If a robot's elbow overruns its travel, something cheap has to give before the gearbox does. That piece is yours: 300 a year, plus spares.

It sits on a flat face of the lower arm, square to the elbow axis. All radii are from that axis, and angles from the piece's middle. Two M10 socket-head screws stand in the face at radius 88, at ±13.5°; their heads are Ø16 and 10 high and can take the blow. An M5 thread, 12 deep, lies at radius 88 and 0°.

Two ribs on the turning elbow, about 15.5 wide and reaching to radius 96, sweep past 1 mm above the face. In normal travel their centre lines come no nearer than 33.5°, one from each side. They must be stopped at about 32°.

A blow brings about 40 J. The gearbox survives 1,225 N m. The elbow's barrel turns at radius 75, and inside radius 80 a pad passes 12 mm above the face. It must be changeable with one hex key.

The gearbox limit allows 1,225 / 0.088 = 13.9 kN at the ribs. Absorbing 40 J within 5 mm needs 8 kN on average, so the material must crush between those two forces. Cast polyamide yields at roughly 90 MPa. Squeezed against a 16 mm screw head over 9 mm of height, it gives way at about 13 kN. That is close under the limit, so a drop test must confirm it.

The buffer is one arc for both directions, 22 wide and 10 thick, centred on radius 88. Its round ends leave about 12 mm of plastic ahead of each screw head to crush. Two Ø17 holes drop over the heads, which take the force into the arm. The M5 screw in the middle only keeps the buffer in place, and is the only one to undo. In the usual Ø5.5 hole it would meet the blow first: that leaves 0.25 mm a side, the holes round the heads 0.5 mm, so it could bend before the heads bear. Its hole is therefore Ø6.6, which leaves 0.8 mm a side, and its Ø8.5 head still bears all round.

The inner edge at radius 77 clears the barrel by 2 mm, and the 10 mm thickness clears the passing pad by 2 mm. At 300 a year it is milled from plate; a mould would not pay.

CAD program (FreeCAD, mm):

```python
"""Stop buffer. An arc about the elbow's axis. It lies over the heads of both stop bolts, which take the blow; a screw in the middle keeps it on."""

import math
import FreeCAD as App
import Part
from FreeCAD import Vector

CLEARANCE = {3: 3.4, 4: 4.5, 5: 5.5, 6: 6.6, 8: 9, 10: 11, 16: 18}
CAP_HEAD = {3: (5.5, 2.5), 4: (7, 3), 5: (8.5, 4), 6: (10, 5), 8: (13, 6), 10: (16, 8), 16: (24, 14)}  # ISO 4762: head, key


def polar(radius, angle):
    return Vector(radius * math.cos(math.radians(angle)), radius * math.sin(math.radians(angle)), 0)


STOP_BOLT, BUFFER_D, BUFFER_THICK = 10, 22, 10
J3_STOP_R = 88
J3_STOP_ANGLES = (149, 188)
BUFFER_SPAN, BUFFER_NOSE = J3_STOP_ANGLES[1] - J3_STOP_ANGLES[0], 6  # its ends stand so many degrees ahead of the stop bolts
STOP_BOLT_ANGLES = [side * (BUFFER_SPAN / 2 - BUFFER_NOSE) for side in (-1, 1)]
BUFFER_TAP = 5
BUFFER_EYES = [Part.makeCylinder((CAP_HEAD[STOP_BOLT][0] + 1) / 2, BUFFER_THICK, polar(J3_STOP_R, a)) for a in STOP_BOLT_ANGLES]
BUFFER_HOLE = Part.makeCylinder(CLEARANCE[BUFFER_TAP + 1] / 2, BUFFER_THICK, Vector(J3_STOP_R, 0, 0))  # a size wide, so that the stop bolts' heads bear before the screw does


def buffer_outline():
    r, end = BUFFER_D / 2, BUFFER_SPAN / 2
    inner, outer = J3_STOP_R - r, J3_STOP_R + r
    arcs = [
        Part.Arc(polar(outer, -end), polar(outer, 0), polar(outer, end)),
        Part.Arc(polar(outer, end), polar(J3_STOP_R, end) + polar(r, end + 90), polar(inner, end)),
        Part.Arc(polar(inner, end), polar(inner, 0), polar(inner, -end)),
        Part.Arc(polar(inner, -end), polar(J3_STOP_R, -end) + polar(r, -end - 90), polar(outer, -end)),
    ]
    return Part.Face(Part.Wire([arc.toShape() for arc in arcs]))


face = buffer_outline()
buffer = face.extrude(Vector(0, 0, BUFFER_THICK))
buffer = buffer.cut([*BUFFER_EYES, BUFFER_HOLE])

result = buffer
Part.show(result)
```
